- Job: the core of a hand lever that draws a blade server into its bay against 300 N and pushes it out.
- Datum: middle of the blade's front face, underside; x right, y back, z up, mm.
- Pivot: 6 mm bush at (94.5,4), upright. The arm rests on a spring washer at z 1.7.
- Bay: fixed strip at x 102 and beyond, y 2.4 to 5.4 when seated, with a slot behind it.
- Front panel: face at y 0, lower edge at z 5.
- Stop: 7.1 post at (87.5,14.7), to be met after 75 degrees.
- Locking screw: 5 mm sleeve through the arm at x -6, z 12.5; the arm's front face there at y -6.
- Moulded grip: x -66 to -18.5, with a thin cover running on over the arm's upright to x 3.6; two 2.4 pegs at x -33 and -54, z 12.5. Fingers need about 9 behind it.
- Hand: 50 N anywhere out to x -62.5, even with the blade stuck.
- 100,000 a year.

With the blade stuck fully seated and 50 N on the grip, the claw bears on the strip's edge, 7.7 from the pivot, with 50 x 157 / 7.7 = 1,020 N. That acts only 2 out on a root 4.4 deep and 2 thick: 1,020 x 2 / 6.45 = 320 MPa. With the blade stuck a few millimetres out, the claw's tip carries 50 x 157 / 10.9 = 720 N, but 4.5 out, and that is 720 x 4.5 / 6.45 = 500 MPa. Mild sheet would yield, so the arm is 2 mm 42CrMo4, stamped and bent soft, then hardened, plated and baked.

- **Flat bar.** It runs under the panel, from z 1.7 to 3.7.
- **Claw.** The front prong pushes the blade out and the rear one draws it in. The throat's root is rounded by 1.8.
- **Upright.** At x -14 to 2 the bar turns up ahead of the panel to carry the screw's sleeve. The relief beside this bend leaves 5.7 of metal: 50 x 64.5 / 10.8 = 300 MPa.
- **Spine.** It cranks forward by 5.9, which leaves 9.9 between it and the panel.
- **Bends.** Inner radii are 4, two thicknesses, so that this steel doesn't crack.

The model, in OpenSCAD:

```openscad
// Ejector arm.

$fn = 96;
eps = 0.01;

PIVOT = [94.5, 4];
PIVOT_D = 6;
ARM_T = 2;
ARM_Z = 1.7;
ARM_Y = -6;
ARM_EDGE = -2.4;
ARM_R = 4;
SPINE_Z = [7.8, 18.2];
THUMB = [-6, 12.5];
FERRULE_D = 5;
GRIP_X = [-66, -18.5];
GRIP_Y = [-4.5, -13.5];
GRIP_WALL = 1.6;
CRANK = 60;
PEG_X = [-33, -54];
PEG_D = 2.4;
SPINE_Y = GRIP_Y[1] + GRIP_WALL + ARM_T / 2;

function xy(p) = [p[0], p[1]];
function unit(v) = v / norm(v);

// Points of the arc of radius r that rounds corner p between a and b
function fillet(a, p, b, r) =
    let (
        u = unit(a - p),
        v = unit(b - p),
        angle = acos(u * v),
        t = r / tan(angle / 2),
        c = p + unit(u + v) * r / sin(angle / 2),
        from = p + u * t - c,
        start = atan2(from[1], from[0]),
        sweep = (180 - angle) * sign(cross(p - a, b - p)),
        n = max(2, ceil($fn * abs(sweep) / 360))
    )
    [
        p + u * t,
        for (i = [1 : n - 1])
            c + r * [cos(start + sweep * i / n), sin(start + sweep * i / n)],
        p + v * t
    ];

// Polygon with rounded corners; a third number is that corner's own radius.
module outline(points) {
    n = len(points);
    polygon([
        for (i = [0 : n - 1])
            let (p = points[i])
            each len(p) > 2
                ? fillet(xy(points[(i + n - 1) % n]), xy(p), xy(points[(i + 1) % n]), p[2])
                : [p]
    ]);
}

px = PIVOT[0];
py = PIVOT[1];
left = -14;
right = 2;
root = 0.5;
low = SPINE_Z[0];
high = SPINE_Z[1];
mid = ARM_Y + ARM_T / 2;
outer_r = ARM_R + ARM_T;

// The claw's front prong ejects, its rear prong draws in
claw = [
    [px + 10.3, ARM_EDGE, 1],
    [px + 10.3, py - 3.5, 1],
    [px + 5.5, py - 2, 1.8],
    [px + 5.5, py + 1, 1.8],
    [px + 10, py + 2, 1],
    [px + 10, py + 6, 1],
    [px - 6, py + 6, 3],
];
plan = [
    [left, root],
    [right + 2.5, root, 1],
    [right + 2.5, ARM_EDGE],
    each claw,
    [px - 12, py + 3, 3],
    [left, py + 2, 2],
];

module blade() {
    translate([0, 0, ARM_Z])
        linear_extrude(ARM_T)
            outline(plan);
}

// Bend from the flat blade up to the thumb plate
bend = [
    [root + eps, ARM_Z],
    [ARM_Y, ARM_Z, outer_r],
    [ARM_Y, 9],
    [ARM_Y + ARM_T, 9],
    [ARM_Y + ARM_T, ARM_Z + ARM_T, ARM_R],
    [root + eps, ARM_Z + ARM_T],
];

module riser() {
    translate([left, 0, 0])
        rotate([90, 0, 90])
            linear_extrude(right - left)
                outline(bend);
}

upright = [[left, low], [right, low], [right, high, 3], [left, high]];

module thumb_plate() {
    translate([0, ARM_Y + ARM_T, 0])
        rotate([90, 0, 0])
            linear_extrude(ARM_T)
                outline(upright);
}

// Cranked spine of the grip
knee = GRIP_X[1] - 3.2;
foot = knee - (mid - SPINE_Y) / tan(CRANK);
end = PEG_X[1] - 5;
half = ARM_T / 2;
mitre = half * tan(CRANK / 2);
spine = [
    [left + eps, mid + half],
    [knee - mitre, mid + half, outer_r],
    [foot - mitre, SPINE_Y + half, ARM_R],
    [end, SPINE_Y + half],
    [end, SPINE_Y - half],
    [foot + mitre, SPINE_Y - half, outer_r],
    [knee + mitre, mid - half, ARM_R],
    [left + eps, mid - half],
];

module grip() {
    translate([0, 0, low])
        linear_extrude(high - low)
            outline(spine);
}

// Hole along y through the upright walls, at [x, z]
module side_hole(at, d) {
    translate([at[0], SPINE_Y - ARM_T, at[1]])
        rotate([-90, 0, 0])
            cylinder(d = d, h = mid - SPINE_Y + 2 * ARM_T);
}

difference() {
    union() {
        blade();
        riser();
        thumb_plate();
        grip();
    }

    // Pivot, ferrule and peg holes
    translate([px, py, ARM_Z - eps])
        cylinder(d = PIVOT_D + 0.2, h = ARM_T + 2 * eps);
    side_hole(THUMB, FERRULE_D + 0.1);
    for (x = PEG_X)
        side_hole([x, THUMB[1]], PEG_D + 0.1);
}
```
